Under each of a seam welder's two table tubes, this bar holds a 12 mm carrier plate of clamp fingers from above and backs the screws that push the finger rail sideways. From one end of the bar, twelve M8 carrier screws enter from below at 56 mm and every 180 mm after, and 29 M8 setting screws pass across at 74 mm and every 72 mm after, 9 mm above the carrier; the bar fits a length of 2105 mm between end plate and column, and the table tube above is 80 mm wide, with 12 mm corner radii. Each carrier screw pulls down with up to 8.5 kN at full air pressure, and 120 bars are needed a year in a shop with weld spatter.

This is a long strip of threads, so I start from S235 bar, 30 mm wide and 35 mm high, sawn to 2105 mm and welded under the table tube. The lower face is milled after welding to leave 30 x 30 mm, since the carrier must lie straight along it.

The 30 mm height takes 16 mm of M8 thread from below, plus the drill's run-out, and still leaves 10 mm of solid bar above. Sixteen millimetres is twice the screw's diameter, which suits mild steel at 8.5 kN. The setting screws are tapped right through the 30 mm width, so they are well guided.

The two rows of holes overlap in height, so they must miss each other along the bar. With pitches of 180 and 72 mm, every carrier screw lies 18 mm from the nearest setting screw, which leaves 10 mm of steel between threads. One drilling pattern serves both sides, as the second bar is turned end for end.

The model, in CadQuery:

```python
"""Side bar, as milled.

Its own origin is the middle of its length and width, on the lower face, where the carrier lies.
The lists of screws count x from the end plate's outer face, 20 mm before the bar's end.
"""

import cadquery as cq

PITCH = {3: 0.5, 4: 0.7, 5: 0.8, 6: 1, 8: 1.25, 10: 1.5, 12: 1.75, 16: 2, 20: 2.5, 24: 3}
CORE = {3: 2.5, 4: 3.3, 5: 4.2, 6: 5, 8: 6.8, 10: 8.5, 12: 10.2, 16: 14, 20: 17.5, 24: 21}
TABLE_TOP = 1290
END_T = 20
TUBE_H = 120
TABLE_UNDER = TABLE_TOP - TUBE_H
SIDE_BAR = 30
COLUMN_X = 2125
FINGERS = 28
FINGER_PITCH = 72
FIRST_FINGER = 94
FINGER_X = [FIRST_FINGER + k * FINGER_PITCH for k in range(FINGERS)]
ROW_MID, ROW_L = (END_T + COLUMN_X) / 2, COLUMN_X - END_T
CARRIER_TOP = TABLE_UNDER - SIDE_BAR
GAP_SCREW_X, GAP_SCREW_Z = [*FINGER_X, FINGER_X[-1] + FINGER_PITCH], 1149
CARRIER_SCREW_X = [76 + 180 * k for k in range(12)]


def tapped(m, depth, spots):
    """Blind threads, drilled three pitches deeper."""
    drilled = cq.Workplane("XY").pushPoints(spots).circle(CORE[m] / 2).extrude(depth + 3 * PITCH[m])
    return cq.Workplane("XY").pushPoints(spots).circle(m / 2).extrude(depth).union(drilled)


def make_side_bar():
    gap_screws = (
        cq.Workplane("XZ", origin=(0, SIDE_BAR / 2, 0))
        .pushPoints([(x - ROW_MID, GAP_SCREW_Z - CARRIER_TOP) for x in GAP_SCREW_X])
        .circle(8 / 2)
        .extrude(SIDE_BAR)
    )
    return (
        cq.Workplane("XY")
        .box(ROW_L, SIDE_BAR, SIDE_BAR, centered=(True, True, False))
        .cut(gap_screws)
        .cut(tapped(8, 16, [(x - ROW_MID, 0) for x in CARRIER_SCREW_X]))
    )


result = make_side_bar()
```
